The fork of a trolley caster carries the wheel behind the swivel axis. Datum: that axis and the mounting face, z towards the floor.

- Runs on 39 balls of 4.76 mm at 30.5 mm radius, centres at z = 6.82; they also centre it.
- A fixed 14 mm pin passes through freely. Its retaining washer, 31 mm across, has its rim at z = 12.94 and needs 0.3 mm of play.
- Axle: M8 bolt, 26 mm behind, z = 75, clamping a 12.7 mm tube 44 mm long.
- Wheel 100 x 32 mm. A pedal 43.3 mm wide rocks on the tube.
- A brake spring 23 mm wide is fixed 21 mm behind the axis by two 3 mm rivets, 5 mm each side of the middle.
- Trolley bolts: keep within 42 mm radius below z = 14.
- Load 2,260 N at the axle.
- Mopped floors. 100,000 a year.
- The factory's side-acting press comes after plating.

One drawn piece avoids welding legs to a crown 100,000 times a year. I take 3.04 mm S355, draw a round crown 72 mm across with its wall rising into two legs, then trim and pierce it.

The ball track is coined 0.8 mm deep with a 2.45 mm radius. The middle is raised 1.2 mm, which puts its face at z = 12.64 and gives the washer its 0.3 mm. The 15.5 mm hole clears the pin.

The legs sweep back to the axle and step inward to flat ears 44 mm apart, to clamp the tube. Each ear has a 12.5 mm outer radius round an 8.4 mm hole.

Balls need a hard track, but hard legs would crack when closed. So the crown is case-hardened only up to z = 24, and the legs are bent above z = 30. The side press works last, on the zinc, which may suffer at the bends.

The part in CadQuery (millimetres):

```python
"""Fork."""

from math import acos, atan2, cos, degrees, hypot, radians, sin
import cadquery as cq

axle_x, axle_z = -26, 75  # swivel offset, and height over the mounting face
plate_t = 3.04
bead_h = 3
ball_d = 4.76
race_r = 30.5
track_r = 2.45
plate_track, crown_track = 1.6, 0.8  # depths of the grooves, pressed in the plate and coined in the crown
crown_hole_d = 15.5  # clear of the kingpin, since the balls centre the fork
fork_t, crown_r, crown_corner = 3.04, 36, 1.5  # 11 gauge sheet
dish_r, dish_h = 28.5, 1.2  # the crown's middle is raised inside the track
ear_r, ear_flat_r, ear_step = 12.5, 11, 12
ear_gap, ear_hole_d = 44, 8.4
front_rim_z, toe_r, calf_r, heel_r = 18, 22, 100, 5.5
leg_toe, leg_knee, leg_calf = (22, 20), (-5, 61), (-35.5, 48)  # x, z of the corners of a leg's outline
leg_heel = (-26.5, 13.4)  # a little forward, so that the trimmed edge stays blunt
leg_sweep, sweep_z, leg_end_angle = 18, 50, 150  # how far the wall flares toward the axle, and by what height; the legs' closing fades out from this angle to the back
leg_lean, leg_belly_x = 0.1, -7  # share of a leg's belly that is pressed in, and where it is fullest
leg_draft = 0.02  # slope of the wall as drawn
close_z = 30
rivet_hole_d = 3.1
rivet_x = -21
rivet_y = 5
ball_z = bead_h + plate_t - plate_track + ball_d / 2
crown_z = ball_z + ball_d / 2 - crown_track  # underside of the crown, at the track
floor_z = crown_z + dish_h + fork_t
wall_z = crown_z + crown_corner + fork_t
ear_y = ear_gap / 2 + fork_t
fork_top = axle_z + ear_r + 3


def polar(length, angle, center=(0, 0)):
    return center[0] + length * cos(radians(angle)), center[1] + length * sin(radians(angle))


def joggle(height, r1, r2, t):
    """Angle and run of two opposite bends that step a sheet by height."""
    angle = degrees(acos(1 - height / (r1 + r2 + t)))
    return angle, (r1 + r2 + t) * sin(radians(angle))


def crown_section(inner):
    """Raised middle, the ring before its ball track is cut, and the corner up into the wall."""
    slope, run = joggle(dish_h, crown_corner, crown_corner, fork_t)
    small_r, large_r = crown_corner, crown_corner + fork_t
    # centres of the bends
    dish = (dish_r - run, crown_z + dish_h - crown_corner)
    ring = (dish_r, wall_z)
    corner = (crown_r - large_r, wall_z)
    return (
        cq.Workplane("XZ")
        .moveTo(inner, crown_z + dish_h)
        .lineTo(*polar(small_r, 90, dish))
        .threePointArc(polar(small_r, 90 - slope / 2, dish), polar(small_r, 90 - slope, dish))
        .threePointArc(polar(large_r, 270 - slope / 2, ring), polar(large_r, 270, ring))
        .lineTo(*polar(large_r, 270, corner))
        .threePointArc(polar(large_r, 315, corner), polar(large_r, 0, corner))
        .lineTo(*polar(small_r, 0, corner))
        .threePointArc(polar(small_r, 315, corner), polar(small_r, 270, corner))
        .lineTo(*polar(small_r, 270, ring))
        .threePointArc(polar(small_r, 270 - slope / 2, ring), polar(small_r, 270 - slope, ring))
        .threePointArc(polar(large_r, 90 - slope / 2, dish), polar(large_r, 90, dish))
        .lineTo(inner, floor_z)
        .close()
    )


def ease(value, start, end):
    """Rises smoothly from 0 at start to 1 at end."""
    part = min(max((value - start) / (end - start), 0), 1)
    return (1 - cos(radians(180 * part))) / 2


def wall_point(angle, z, closed):
    """Outer face of the fork's wall: round at the crown and swept toward the axle. Closed, the legs lean in and step to flat ears."""
    x, y = polar(crown_r + leg_draft * (z - wall_z), angle)
    x -= leg_sweep * (min(x, 0) / crown_r) ** 2 * ease(z, wall_z, sweep_z) ** 0.7
    if closed:
        bulge = 1 - ease(z, close_z, axle_z - ear_r) * (1 - (1 - leg_lean) * ease(x, -crown_r, leg_belly_x)) * ease(x, crown_r, 0)
        bulge *= ease(hypot(x - axle_x, min(z - axle_z, 0)), ear_flat_r, ear_flat_r + ear_step)
        y += (ear_y - y) * (1 - bulge) * ease(angle, 180, leg_end_angle)
    return cq.Vector(x, y, z)


def wall_normal(angle, z, closed):
    at = wall_point(angle, z, closed)
    return (wall_point(angle + 0.01, z, closed) - at).cross(wall_point(angle, z + 0.001, closed) - at).normalized()


def wall_body(inset, closed, steps=40, rows=26):
    """One half of all that lies inside the wall's outer face, or inside a face inset from it."""
    def point(angle, z):
        level = z
        for _ in range(12):
            level += (z + inset * wall_normal(angle, level, closed).z - level) / 2
        at = wall_point(angle, level, closed) - wall_normal(angle, level, closed) * inset
        return cq.Vector(at.x, at.y if angle % 180 else 0, z)

    sections = []
    for row in range(rows + 1):
        z = wall_z + (fork_top - wall_z) * row / rows
        points = [point(180 * k / steps, z) for k in range(steps + 1)]
        wall = cq.Edge.makeSpline(points, parameters=list(range(steps + 1)))
        sections.append(cq.Wire.assembleEdges([wall, cq.Edge.makeLine(points[-1], points[0])]))
    return cq.Workplane(obj=cq.Solid.makeLoft(sections))


def leg_outline():
    """The fork from the side."""
    def touch(point, side):
        dx, dz = point[0] - axle_x, point[1] - axle_z
        return polar(ear_r, degrees(atan2(dz, dx) + side * acos(ear_r / hypot(dx, dz))), (axle_x, axle_z))

    front, back, out = touch(leg_knee, 1), touch(leg_calf, -1), crown_r + 5
    outline = (
        cq.Workplane("XZ", origin=(0, 2 * crown_r, 0))
        .moveTo(out, front_rim_z)
        .lineTo(*leg_toe)
        .lineTo(*leg_knee)
        .lineTo(*front)
        .threePointArc((axle_x, axle_z + ear_r), back)
        .lineTo(*leg_calf)
        .lineTo(*leg_heel)
        .lineTo(-out, leg_heel[1])
        .lineTo(-out, 0)
        .lineTo(out, 0)
        .close()
        .extrude(4 * crown_r)
    )
    for (x, z), radius in ((leg_toe, toe_r), (leg_knee, toe_r), (leg_calf, calf_r), (leg_heel, heel_r)):
        outline = outline.edges(cq.selectors.NearestToPointSelector((x, 0, z))).fillet(radius)
    return outline


def fork_shell(closed):
    """Crown and legs, as drawn or with the legs closed."""
    legs = (
        wall_body(0, closed)
        .intersect(leg_outline())
        .cut(wall_body(fork_t, closed))
        .mirror("XZ", union=True)
    )
    track = (
        cq.Workplane("XZ")
        .moveTo(race_r, crown_z + crown_track - track_r)
        .circle(track_r)
        .revolve(360, (0, 0, 0), (0, 1, 0))
    )
    crown = (
        crown_section(crown_hole_d / 2)
        .revolve(360, (0, 0, 0), (0, 1, 0))
        .cut(track)
        .copyWorkplane(cq.Workplane("XY", origin=(0, 0, floor_z)))
        .pushPoints([(rivet_x, rivet_y), (rivet_x, -rivet_y)])
        .hole(rivet_hole_d)
    )
    return legs.union(crown, tol=0.01)


axle_hole = (
    cq.Workplane("XZ")
    .moveTo(axle_x, axle_z)
    .circle(ear_hole_d / 2)
    .extrude(crown_r, both=True)
)
fork = fork_shell(closed=True).cut(axle_hole)

result = fork
```
